- Bridges the open rear of a breaker's tank between its two side walls, once along the top edge and once along the bottom.
- The side walls end in lips of 3 mm sheet, 376 mm apart. Outer faces are to be flush.
- Distances run forward from the tank's rear face.
- Top: the lid's gasket rests on the rail from 3 to 28 mm; one M6 lid screw in the middle, at 15 mm, into a square weld nut (10 mm across, 5 mm high) on the rail's inside.
- Bottom: a tray's rear wall meets the underside at 21 mm.
- Rear: a flat cover lies on the rear face, its edges 4 mm inside the tank's top and bottom. An insulating sheet on its inside starts 30 mm below the top.
- Load on the upper one: 1 kN of contact push and 0.25 kN of lid and bushings, 55 % of it at the rear, so 0.7 kN spread along the length.
- Indoors. 300 a year.

Lid, cover and tray all need an edge to close against, and the upper rail must also carry 0.7 kN over 376 mm. That is a bending moment of 0.7 kN × 376/8 = 33 N m.

A flat strip 28 mm wide would yield: its modulus of 43 mm³ gives over 700 MPa. Folding a 24 mm leg along the rear edge raises the modulus to about 420 mm³ at the screw hole, and the stress falls to some 80 MPa.

The sheet is mild steel S235, 3.04 mm like the lips it is welded to, so both faces run through flush. It is laser-cut and folded, and powder-coated only after it is welded in.

The 28 mm side ends level with the gasket's inner edge and overlaps the tray's wall by 7 mm. The leg backs the cover over 18 mm, below its bend, and stops 6 mm short of the insulating sheet. The same piece, turned over, serves at the bottom, where its 6.6 mm screw hole stays empty.

The part in build123d (millimetres):

```python
"""Tank rail."""

from math import cos, dist, radians, sin, tan
from build123d import *

def polar(radius, angle, centre=(0, 0)):
    return centre[0] + radius * cos(radians(angle)), centre[1] + radius * sin(radians(angle))


def both(half, middle=0):
    return middle - half, middle + half


T3 = 3.04
SEAM_GAP = 0.15  # between the legs of a folded corner
CLEAR = {4: 4.5, 5: 5.5, 6: 6.6, 8: 9, 10: 11, 12: 13}  # holes for screws, ISO 273 medium, but fine for M12
TANK_X = 212
TANK_Y = (136, 562)
TANK_LIP = 24
OPENING_X = TANK_X - TANK_LIP
LID_SCREW_YS = (153, 300, 547)
SIDES = (-1, 1)
CUT, FAR = Mode.SUBTRACT, 1200


def outline(points):
    """A face through corners (x, y), or (x, y, radius) where they are rounded."""
    if sum(a[0] * b[1] - b[0] * a[1] for a, b in zip(points, [*points[1:], points[0]])) < 0:
        points = points[::-1]
    face = Face(Wire.make_polygon([p[:2] for p in points]))
    for p in points:
        if len(p) > 2 and p[2]:
            face = face.fillet_2d(p[2], [face.vertices().sort_by_distance((p[0], p[1], 0))[0]])
    return face


def rect(x0, x1, y0, y1, radius=0):
    return [(x0, y0, radius), (x1, y0, radius), (x1, y1, radius), (x0, y1, radius)]


def prism(shape, z0, z1, mode=Mode.ADD, plane=Plane.XY):
    """Extrudes corners or a face from z0 to z1 along the plane's normal."""
    face = outline(shape) if isinstance(shape, list) else shape
    extrude(plane.offset(z0) * face, amount=z1 - z0, dir=plane.z_dir, mode=mode)


def bosses(places, d, z0, z1, mode=Mode.ADD, plane=Plane.XY):
    with Locations(*[plane.location * Pos(x, y, (z0 + z1) / 2) for x, y in places]):
        Cylinder(d / 2, abs(z1 - z0), mode=mode)


def holes(places, d, z0=-FAR, z1=FAR, plane=Plane.XY):
    bosses(places, d, z0, z1, CUT, plane)


def flange(a, b, t, height, radius, way=1, past=(0, 0)):
    """A square bend and its leg on the edge from a to b, the sheet lying to the left. The leg may run past the bend's ends."""
    along, length, outer = (Vector(*b) - Vector(*a)).normalized(), dist(a, b), radius + t
    plane = Plane(a, x_dir=(along.Y, -along.X, 0), z_dir=-along)
    ring = [[polar(r, way * angle, (0, way * outer)) for angle in (-90, -45, 0)] for r in (outer, radius)]
    bend = Wire([Edge.make_three_point_arc(*ring[0]), Edge.make_line(ring[0][2], ring[1][2]),
                 Edge.make_three_point_arc(*ring[1][::-1]), Edge.make_line(ring[1][0], ring[0][0])])
    prism(Face(bend), -length, 0, plane=plane)
    prism(rect(radius, outer, way * outer, way * height), -length - past[1], past[0], plane=plane)


def folded(corners, t, heights, radius=None, way=1, lapped=False):
    """A sheet by its outside corners, anticlockwise, with a flange of the given height on each edge (0: none).
    Its outer face is z = 0. Neighbouring legs meet for welding, corner to corner or lapped."""
    # The corner reliefs are drawn open, without the weld that fills them
    radius, n = radius or t, len(corners)
    points = [Vector(*c[:2]) for c in corners]
    ways = [(points[(k + 1) % n] - points[k]).normalized() for k in range(n)]
    back = [(radius + t) * bool(h) for h in heights]
    base = [tuple(points[k] + (ways[k] * back[k - 1] - ways[k - 1] * back[k]) / ways[k - 1].cross(ways[k]).Z)[:2] for k in range(n)]
    meet = [(radius * tan(radians(ways[k - 1].get_angle(ways[k])) / 2) - SEAM_GAP) * bool(heights[k - 1] and heights[k]) for k in range(n)]
    relief = [0.6 * (ways[k - 1].get_angle(ways[k]) < 89) for k in range(n)]
    prism(base, *sorted((0, way * t)))
    for k, height in enumerate(heights):
        if height:
            lap = (t + SEAM_GAP) * (lapped and k % 2 == 0)
            corners_here = (k, (k + 1) % n)
            a, b = (tuple(Vector(*base[c]) - ways[k] * s * relief[c])[:2] for c, s in zip(corners_here, SIDES))
            flange(a, b, t, height, radius, way, [meet[c] + relief[c] + lap for c in corners_here])


with BuildPart() as part:
    folded(rect(*both(OPENING_X), -28, 0), T3, [0, 0, TANK_LIP, 0], way=-1)
    holes([(0, LID_SCREW_YS[2] - TANK_Y[1])], CLEAR[6])

result = part.part
```
